On a stingray-shaped pool cleaner the tail has a second job: its front end is the cover of the charge socket. It lies along the middle of the back, which falls from about 175 mm above the floor at x = −44 to 148 mm at x = −132 (x from the machine's middle, forward positive), and should trail on to about x = −220. The socket is at x = −44. Its round well is 8.7 mm wide with its mouth at a height of 173; contacts and a key inside reach up to 169.8. At x = −104 a 6 mm hole through the back, 3.4 mm thick, is free to hold the tail, with about 10 mm of room beneath it. Owners lift the front end for every charge and must not lose the part, and children will pull on it. It sees sun, chlorine and knocks against pool walls; the machine may be at most 200 mm high. One per machine, 30,000 a year.

Folding at each charge, sun and knocks all ask for a soft part, and silicone stands them for years. Pressed in one piece, it needs no hinge.

The plug is 9.8 mm thick for an 8.7 mm well, so it is squeezed by about a tenth. It ends at a height of 170, 0.2 mm above the key. A round nick across the underside at x = −86 thins the tail there, so that the front folds up while the rest stays down.

Behind the nick, a stainless steel anchor holds the tail. A 7.6 mm barb of the same rubber pushes in by hand, but does not hold against a child: a tug of 50 N puts 2.9 N/mm² on its 17 mm² shoulder, about twice the modulus of a soft silicone, so it folds and the tail comes off. The anchor has a 12 mm disc, moulded into the tail 2 mm above the back, and a 4.5 mm bush that stands in the hole, square to the back. The same tug puts 0.5 N/mm² on the disc's 97 mm², about a third of the modulus. The steel is primed, so that the rubber also bonds to it.

A stainless M3x5 pan-head screw with a locking patch goes into the bush from below, with a 9 mm washer. The bush ends 0.3 mm short of the back's underside: the screw squeezes the rubber by that much, and then draws the washer tight on steel. Head and washer take 3.2 mm of the room beneath. The ribs under the back leave a way only 7 mm wide there, enough for a slim screwdriver but not for the socket of an M4 nut. Assembly is asked to screw the tail on before the pump goes in beneath it, and to press the plug into its socket last. A new tail means taking the pump out again.

The body is 183 mm long. It narrows from 21 mm at the root to about 7 mm near the tip, and its underside is shaped to the back it lies on. A shallow ring with a flash marks the charging end.

The part in CadQuery (millimetres):

```python
"""Tail. Soft tail. Its root folds up at the nick across its underside and carries the plug of the charge port."""

import math
import cadquery as cq

HALF_LENGTH = 189
HALF_SPAN = 194
TOP_Z = 185
WALL = 3.4
WING_Z, WING_RISE, WING_LENGTH, WING_POWER, WING_CURVE = 91.5, 43, 180, 3.5, 2.6  # the pillow that forms both wings
HUMP = [(-195, 12, 38), (-135, 32, 37), (-75, 39, 62), (0, 44, 78), (70, 41, 71), (120, 40.5, 54), (146, 42, 38), (170, 42, 33), (195, 42, 33)]  # x, rise, half width
HUMP_POWER, BROW_X, BROW_RUN = 4, 154, 3.2  # the hump's front falls away at the brow
OUTLET_TOP = 146
STERN_X = -132
PANEL_NOSE_HALF = 15
SYMBOL_R, SYMBOL_W, SYMBOL_DEPTH = 4.6, 0.9, 0.4
FLASH_X, FOLD_X = -47, -86
PORT_X, ANCHOR_X = -44, -104  # the charge socket, and the hole in the back that holds the tail
TAIL = [(-219, 131, 3.4, 2.6), (-175, 142, 6, 4.6), (-130, 154, 8.5, 5.4), (-85, 168, 10, 4.6), (-36, 176, 10.5, 3.2)]  # x, mid height, half width, half depth
TAIL_POWER, TAIL_TIP, TAIL_NOSE = 3, 3, 10
PLUG_D, PLUG_Z = 9.8, 170
ANCHOR_DISC, ANCHOR_DISC_T, ANCHOR_BUSH, ANCHOR_THREAD = 12, 1, 4.5, 3  # the steel anchor that is moulded in
ANCHOR_BED, ANCHOR_SQUEEZE = 2, 0.3  # the rubber between its disc and the back, and what the screw squeezes it by

hump_line = cq.Edge.makeSpline(
    [cq.Vector(*row) for row in HUMP],
    tangents=[cq.Vector(1, 0, 0), cq.Vector(1, 0, 0)],
    parameters=[row[0] for row in HUMP],
    scale=False,
)
tail_line = cq.Edge.makeSpline([cq.Vector(*row[1:]) for row in TAIL], parameters=[row[0] for row in TAIL])


def closed_curve(points):
    edge = cq.Edge.makeSpline([cq.Vector(*p) for p in points], periodic=True, parameters=list(range(len(points) + 1)))
    return cq.Wire.assembleEdges([edge])


def crown(x, y):
    """Height of the shell's back: the pillow of the wings and the hump on it."""
    a, b = x / WING_LENGTH, y / HALF_SPAN
    spread = ((abs(a + b) ** WING_POWER + abs(a - b) ** WING_POWER) / 2) ** (1 / WING_POWER)
    _, rise, half = hump_line.positionAt(x, mode="parameter").toTuple()
    return WING_Z + WING_RISE * (1 - spread ** WING_CURVE) + rise * math.exp(-abs(y / half) ** HUMP_POWER) / (1 + math.exp((x - BROW_X) / BROW_RUN))


def under_skin():
    """All that lies under the shell's back."""
    along = [*range(-195, -105, 6), *range(-105, 105, 10), *range(105, 135, 5), *range(135, 175, 2), *range(175, 196, 4)]
    across = [*range(0, 60, 4), *range(60, 108, 6), *range(108, 205, 12)]
    across = [*(-v for v in across[:0:-1]), *across]
    back = cq.Face.makeSplineApprox([[cq.Vector(x, y, crown(x, y)) for y in across] for x in along], tol=0.03, minDeg=3)
    return cq.Solid.extrudeLinear(back, cq.Vector(0, 0, -2 * TOP_Z))


def tail_section(x):
    mid, wide, deep = tail_line.positionAt(x, mode="parameter").toTuple()
    close = lambda left, over, power: (1 - (1 - min(left + 0.12, over) / over) ** power) ** (1 / power)
    tip, root = x - TAIL[0][0], TAIL[-1][0] - x
    wide *= close(tip, TAIL_TIP, 2) * close(root, TAIL_NOSE, 2.4)
    deep *= close(tip, TAIL_TIP, 2) * close(root, TAIL_TIP, 2)
    full = lambda v: math.copysign(abs(v) ** (2 / TAIL_POWER), v)
    turns = [(k + 0.5) * math.pi / 8 for k in range(16)]
    return closed_curve([(x, wide * full(math.sin(t)), mid - deep * full(math.cos(t))) for t in turns])


tip, root = TAIL[0][0], TAIL[-1][0]
ends = (0, 0.5, 1.4, 2.7, 4.5, 7, 11, 16, 24)
stations = [*(tip + e for e in ends), *range(tip + 34, root - 30, 12), *(root - e for e in ends[::-1])]
tail = cq.Workplane(obj=cq.Solid.makeLoft([tail_section(x) for x in stations]))

# it lies on the back
back = (
    cq.Workplane(origin=(STERN_X, 0, OUTLET_TOP))
    .box(HALF_LENGTH, 2 * PANEL_NOSE_HALF, TOP_Z - OUTLET_TOP, centered=(False, True, False))
    .intersect(cq.Workplane(obj=under_skin()))
)
tail = tail.cut(back)

# the plug narrows toward its lower end
plug_top = crown(PORT_X, 0) + 1.2
plug_length = plug_top - PLUG_Z
plug = cq.Solid.makeCone(
    PLUG_D / 2,
    PLUG_D / 2 - plug_length * math.tan(math.radians(0.3)),
    plug_length,
    cq.Vector(PORT_X, 0, plug_top),
    cq.Vector(0, 0, -1),
)
tail = tail.union(cq.Workplane(obj=plug))

slope = (crown(ANCHOR_X + 1, 0) - crown(ANCHOR_X - 1, 0)) / 2
hole = cq.Plane(
    origin=(ANCHOR_X, 0, crown(ANCHOR_X, 0) - WALL / 2 * math.hypot(1, slope)),
    xDir=(1, 0, slope),
    normal=(-slope, 0, 1),
)  # halfway through the back, and square to it
foot, bed = ANCHOR_SQUEEZE - WALL / 2, WALL / 2 + ANCHOR_BED
disc = cq.Workplane(hole).workplane(offset=bed).circle(ANCHOR_DISC / 2).extrude(ANCHOR_DISC_T)
anchor = cq.Workplane(hole).workplane(offset=foot).circle(ANCHOR_BUSH / 2).extrude(bed - foot).union(disc)
tail = tail.union(anchor)  # the rubber is moulded round this steel, and the two are drawn as one solid

# blind thread for the screw from below
thread = cq.Workplane(hole).workplane(offset=foot).circle(ANCHOR_THREAD / 2).extrude(bed + 0.2 - foot)
tail = tail.cut(thread)

nick = (
    cq.Workplane("XZ", origin=(FOLD_X, 0, crown(FOLD_X, 0) - 0.6))
    .circle(2.6)
    .extrude(2 * PANEL_NOSE_HALF, both=True)
)
tail = tail.cut(nick)

# the ring on the charge cover, with its flash
symbol = (
    cq.Sketch()
    .circle(SYMBOL_R + SYMBOL_W / 2)
    .circle(SYMBOL_R - SYMBOL_W / 2, mode="s")
    .push([(-SYMBOL_R, 0)])
    .rect(SYMBOL_R, SYMBOL_R, mode="s")
    .reset()
    .polygon([(-5, -1), (-0.8, -0.5), (-1.6, -2), (2.6, 1), (-1.4, 0.5), (-0.6, 2), (-5, -1)])
)
mid, _, deep = tail_line.positionAt(FLASH_X - SYMBOL_R, mode="parameter").toTuple()
engraving = cq.Workplane(origin=(FLASH_X, 0, mid + deep - SYMBOL_DEPTH)).placeSketch(symbol).extrude(3)
tail = tail.cut(engraving)

result = tail
```
